- Front door of a benchtop vacuum oven. It carries a floating window pane, a wire guard, a latch and a grip. The vacuum load bypasses the door.
- Datum: centre of the door's front face.
- View: at least 190 mm square.
- Pane: 266 mm square, 12.7 mm thick, its back 22 mm behind the datum. It slides on four rods, 7 mm thick at the foot, that stand on the door's inside at ±143 mm across and ±122 mm up. Four springs there push 7 N each.
- Guard: 270 mm square, on the front. Three M3 screws a side, 130 mm from centre, 90 mm apart.
- Hinge axis: 181.6 mm left, 12 mm back. The leaves' inner faces are 5.1 mm nearer the centre.
- Grip and latch, right side: two M3 screws, 13 mm back, ±31 mm up. Pull: 70 N.
- The cabinet front is 356 mm wide and 32 mm behind the datum; a tab on the latch side stands 1 mm proud of it.
- 400 a year.

With the vacuum load kept off it, the door only carries its fittings, 28 N of spring force and a 70 N pull. Folded sheet is enough: 1.5 mm DC01, laser-cut, bent and powder-coated, with no press tool to pay for at 400 a year.

It is a shallow pan, 353 x 354 mm, with flanges all round. They are 22 mm deep, so they stiffen the face and cover the pane's edge right to its back, yet stay 9 mm off the cabinet. The width brings the left flange onto the hinge leaves. The right flange takes the latch.

The window is 218 mm square with 22 mm corner radii. That exceeds the 190 mm asked, and the pane still laps the sheet by 24 mm on every side. The border left is at least 67.5 mm wide, with room for guard screws and rods.

An M3 thread would get only three turns in 1.5 mm sheet, so the fourteen screw holes are 4.2 mm, for clinch nuts.

The model, in CadQuery:

```python
"""Door."""

import cadquery as cq

PLATE = 1.5
CLINCH_M3 = 4.2
DOOR_Y, DOOR_W, DOOR_H, DOOR_D, WINDOW, WINDOW_R = -32, 353, 354, 22, 218, 22
GUARD = 248
GUARD_PITCH = 90
EAR_PITCH = 62
LATCH_Y = -19


def fold(plane, a, half_length, depth, t):
    """Folded sheet: a face 2 * a wide with a flange down each side."""
    return (
        cq.Workplane(plane)
        .moveTo(a, -depth)
        .lineTo(a, -2 * t)
        .tangentArcPoint((a - 2 * t, 0), relative=False)
        .lineTo(2 * t - a, 0)
        .tangentArcPoint((-a, -2 * t), relative=False)
        .lineTo(-a, -depth)
        .lineTo(t - a, -depth)
        .lineTo(t - a, -2 * t)
        .tangentArcPoint((2 * t - a, -t), relative=False)
        .lineTo(a - 2 * t, -t)
        .tangentArcPoint((a - t, -2 * t), relative=False)
        .lineTo(a - t, -depth)
        .close()
        .extrude(half_length, both=True)
    )


def pan(w, h, depth, t):
    """A face on z = 0 with four flanges behind it."""
    body = fold("XZ", w / 2, h / 2 - 2 * t, depth, t).union(
        fold("YZ", h / 2, w / 2 - 2 * t, depth, t)
    )
    # the flanges run on to close the corners
    base = cq.Workplane("XY", origin=(0, 0, -depth))
    long_flanges = base.rarray(1, h - t, 1, 2).rect(w, t).extrude(depth - 2 * t)
    side_flanges = (
        base.rarray(w - t, 1, 2, 1).rect(t, h - 2 * t - 0.6).extrude(depth - 2 * t)
    )
    return body.union(long_flanges).union(side_flanges)


window = (
    cq.Workplane("XY")
    .rect(WINDOW, WINDOW)
    .extrude(-PLATE)
    .edges("|Z")
    .fillet(WINDOW_R)
)

# three guard screws along each side of the window
guard_span = GUARD + 12
guard_x = (
    cq.Workplane("XY")
    .rarray(guard_span, GUARD_PITCH, 2, 3)
    .circle(CLINCH_M3 / 2)
    .extrude(-PLATE)
)
guard_y = (
    cq.Workplane("XY")
    .rarray(GUARD_PITCH, guard_span, 3, 2)
    .circle(CLINCH_M3 / 2)
    .extrude(-PLATE)
)

# latch screws through the +x flange
latch = (
    cq.Workplane("YZ", origin=(DOOR_W / 2, 0, DOOR_Y - LATCH_Y))
    .rarray(EAR_PITCH, 1, 2, 1)
    .circle(CLINCH_M3 / 2)
    .extrude(-PLATE)
)

result = (
    pan(DOOR_W, DOOR_H, DOOR_D, PLATE)
    .cut(window)
    .cut(guard_x)
    .cut(guard_y)
    .cut(latch)
)
```
